- Job: carry the ball at the end of a positioner strut and let it swing smoothly.
- Datum: ball centre, z outwards along the strut.
- Ball: hardened steel, Ø21.96, put in from the open side. It has a Ø4 flat at its inner pole.
- Housing: aluminium bore Ø28, flat floor at z = -13, mouth at z = 4. A retainer over the mouth leaves a recess of Ø28.1 up to z = 5.1, and should be centred by this part.
- Half of the balls carry a Ø3 cross pin, 26 mm long, along y through the centre. It must stop the ball turning about z, yet allow the swing.
- Motion: 12° either way, slow.
- Load: up to 500 N into the seat. Another part takes the pull.
- Greased, indoors.
- 240 a year.

A slow, greased steel ball wants bronze under it. I turn the seat from phosphor bronze bar, with cup and outside in one chucking so that they share an axis.

The spherical band runs from the Ø12 floor hole to the full Ø22. That is about 260 mm², so 500 N gives 1.9 MPa. Above the centre the wall is straight, so the ball drops in. The hole's rim lies 33° from the axis. The edge of the ball's flat stays within 23° at full swing, so the two never meet.

The pin runs in a milled slot 3.5 mm wide. At 12° its end reaches 13 × sin 12° + 1.5 = 4.2 mm below centre, and the slot's floor is at 4.5.

The slot leaves the cup open at two sides, and a press fit would close it on the ball. The outside is therefore Ø27.95, for bonding. The top stands 1 mm out of the bore and centres the retainer.

The model, in CadQuery:

```python
"""Ball seat."""

import cadquery as cq

BALL_D = 22
SEAT_D, SEAT_Z, SEAT_SLOT_W, SEAT_SLOT_Z = 28, (-13, 5), 3.5, -4.5
SEAT_HOLE_D = 12  # its rim lies 33 degrees from the axis, and the flat on the ball's pole reaches 23 at full swing
SEAT_PLAY = 0.05  # bonded, since a press would close the slotted cup on its ball

(low, high), r, ball, hole = SEAT_Z, (SEAT_D - SEAT_PLAY) / 2, BALL_D / 2, SEAT_HOLE_D / 2
seat = (
    cq.Workplane("XZ")
    .moveTo(hole, low)
    .lineTo(r - 0.5, low)
    .lineTo(r, low + 1)
    .lineTo(r, high - 0.3)
    .lineTo(r - 0.3, high)
    .lineTo(ball + 0.4, high)
    .lineTo(ball, high - 0.4)
    .lineTo(ball, 0)
    .threePointArc((0.8 * ball, -0.6 * ball), (hole, -((ball**2 - hole**2) ** 0.5)))
    .close()
    .revolve(360, (0, 0, 0), (0, 1, 0))
)
slot = (
    cq.Workplane("XY", origin=(0, 0, SEAT_SLOT_Z))
    .rect(SEAT_SLOT_W, 2 * SEAT_D)
    .extrude(high - SEAT_SLOT_Z)
)

result = seat.cut(slot)
```
